- The front of a feeder cart. Two magnets on the machine hold the cart by it for the moment before the machine clamps it.
- Datum: middle of the front edge of the cart's floor plate, top face.
- The floor plate is 8 mm steel, 540 wide, with front corners of 15 mm radius. 
- Magnets: 20 mm across, 60 N each at contact, at 150 mm either side and 28 mm above the datum. When the cart is home they stand 0.2 mm in front of the plate's edge.
- Other stops take the cart's impact.
- A waste bin stands on the plate from 120 mm behind the edge.
- 800 a year.

The magnets need steel in front of them at the plate's edge, up to 38 mm above it. A length of 40 x 20 x 3 mm box section in S235 gives that face and stiffens the plate's front edge as well. It is only sawn and welded on, flush with the edge.

The bar is 510 mm long. It ends where the plate's corner radius begins, so it has plate under it everywhere and no sharp end sticks out.

The standard section has corners of 6 mm radius, and its flat face ends 34 mm up. The top 4 mm of each magnet therefore face the rounding, and with the 0.2 mm gap the two hold somewhat less than their 120 N. That is a fair price for an unmachined bar, since they only keep the cart from rolling back.

The model, in FreeCAD:

```python
"""Nose bar. The machine's magnets hold the cart home by it until the machine clamps the cart.

Heights are from the floor: the datum, on the floor plate's top face, is at z = 92.
"""

import FreeCAD as App
import Part
from FreeCAD import Vector

CART_HALF = 270
CART_Z = (84, 92)


def both(half):
    return (-half, half)


def prism(us, vs, r, span):
    """A rectangle in x and z, with rounded corners, extruded along y."""
    box = Part.makeBox(us[1] - us[0], span[1] - span[0], vs[1] - vs[0], Vector(us[0], span[0], vs[0]))
    return box.makeFillet(r, [e for e in box.Edges if abs(e.Curve.Direction.y) > 0.99])


low = CART_Z[1]
part = prism((0, 20), (low, low + 40), 6, both(CART_HALF - 15))
part = part.cut(prism((3, 17), (low + 3, low + 37), 3, both(CART_HALF - 15)))

result = part
Part.show(result)
```
